An assembly cell has a glazed guard frame on its steel table. We need the bottom bar for each of its two ends.

- It lies on the table, flush with the edge, between two corner posts whose facing sides are 1,820 mm apart. The posts are 40 mm square, with 8.2 mm T-slots that take M8 button heads.
- The table is 20 mm steel and can be tapped.
- A 40 mm square post stands on the bar's middle. An M8 button-head screw projects from its lower end and is tightened from below with a 5 mm key.
- Clear sheets of up to 8 kg are fixed to the outer face with M6 screws. Their screw positions differ between the two ends.
- The middle post brings down about 100 N from the roof.
- Indoor use; 20 a year.

The sheets need fixings at different places on each end, so a T-slotted bar suits better than a drilled one. I saw 40 x 40 mm extruded 6063 profile to 1,820 mm and anodise it. Nuts then go anywhere along the outer slot.

Both ends are tapped M8 in the profile's core hole. Button screws there slide into the corner posts' slots. The middle post's screw head slides into the top slot, and a 7 mm hole right through the bar lets the key reach it before the bar goes down on the table.

Two M6 screws, 710 mm either side of the middle, hold the bar to the table. Their 11 mm counterbores are 12.5 mm deep, down to the slot's floor. The heads therefore bear on the core and not on the thin slot lips. The loads are small, and the profile size follows the posts.

The bare profile can't be screwed to the posts or the table, so the bar has five machined holes: an M8 thread 19 mm deep in each end, the 7 mm key hole at the middle, and the two counterbores from the top, each with a 6.6 mm hole on through the bar. The model shows the threads as plain 8 mm bores.

The model, in FreeCAD:

```python
"""Guard end sill, drawn along z with its middle at the origin; in place, +x is up and +y faces out of the cell."""

import FreeCAD as App
import Part
from FreeCAD import Vector

# a T-slot profile series
MOUTH, LIP, WIDE, FLANK, FLOOR, DEEP, CORE, CORNER, SCREW = 8.2, 3.5, 20, 7, 9, 12.5, 6.8, 5, 8
CABINET = Vector(1850, 1900, 810)
PROFILE_EDGE = 1.5
GUARD_END_SILL = Vector(40, 40, CABINET.y - 80)
END_THREAD = 19  # depth of the M8 thread in each end
SILL_SCREW_INSET = 200  # from the bar's ends to its table screws


def profile_bar(size):
    """A bar of one-cell T-slot profile, centred on the origin."""
    bar = Part.makeBox(size.x, size.y, size.z, Vector(-size.x / 2, -size.y / 2, -size.z / 2))
    corners = [e for e in bar.Edges if abs(e.CenterOfMass.z) < 0.001]
    bar = bar.makeFillet(PROFILE_EDGE, corners)

    half = [(MOUTH / 2, 0), (MOUTH / 2, -LIP), (WIDE / 2, -LIP), (WIDE / 2, -FLANK), (FLOOR / 2, -DEEP)]
    tee = [(-u, v) for u, v in half] + half[::-1]
    points = [Vector(u, size.y / 2 + v, -size.z / 2) for u, v in tee]
    slot = Part.Face(Part.makePolygon(points + points[:1])).extrude(Vector(0, 0, size.z))
    tools = [slot.rotated(Vector(0, 0, 0), Vector(0, 0, 1), angle) for angle in (0, 90, 180, 270)]

    tools.append(Part.makeCylinder(CORE / 2, size.z, Vector(0, 0, -size.z / 2)))

    x, y = size.x / 2 - 0.9 * CORNER, size.y / 2 - 0.9 * CORNER
    for cx in (-x, x):
        for cy in (-y, y):
            corner = Vector(cx - CORNER / 2, cy - CORNER / 2, -size.z / 2)
            tools.append(Part.makeBox(CORNER, CORNER, size.z, corner))
    return bar.cut(tools).removeSplitter()


def screw_holes(piece):
    """Cuts the holes that HOLES lists for this piece."""
    for d, at, way, depth, sink, sink_depth in HOLES.values():
        piece = piece.cut(Part.makeCylinder(d / 2, depth, at, way))
        if sink:
            piece = piece.cut(Part.makeCylinder(sink / 2, sink_depth, at, way))
    return piece.removeSplitter()


TOP, END = GUARD_END_SILL.x / 2, GUARD_END_SILL.z / 2
# d, at, way, depth, sink, sink_depth; at: its mouth; sink: across its counterbore
HOLES = {
    "left thread": (SCREW, Vector(0, 0, -END), Vector(0, 0, 1), END_THREAD, 0, 0),  # M8 in the profile's core hole, drawn plain
    "right thread": (SCREW, Vector(0, 0, END), Vector(0, 0, -1), END_THREAD, 0, 0),
    "key hole": (SCREW - 1, Vector(-TOP, 0, 0), Vector(1, 0, 0), GUARD_END_SILL.x, 0, 0),  # to the middle post's screw
    "left table screw": (6.6, Vector(TOP, 0, SILL_SCREW_INSET - END), Vector(-1, 0, 0), GUARD_END_SILL.x, 11, DEEP),  # M6
    "right table screw": (6.6, Vector(TOP, 0, END - SILL_SCREW_INSET), Vector(-1, 0, 0), GUARD_END_SILL.x, 11, DEEP),
}

result = screw_holes(profile_bar(GUARD_END_SILL))
Part.show(result)
```
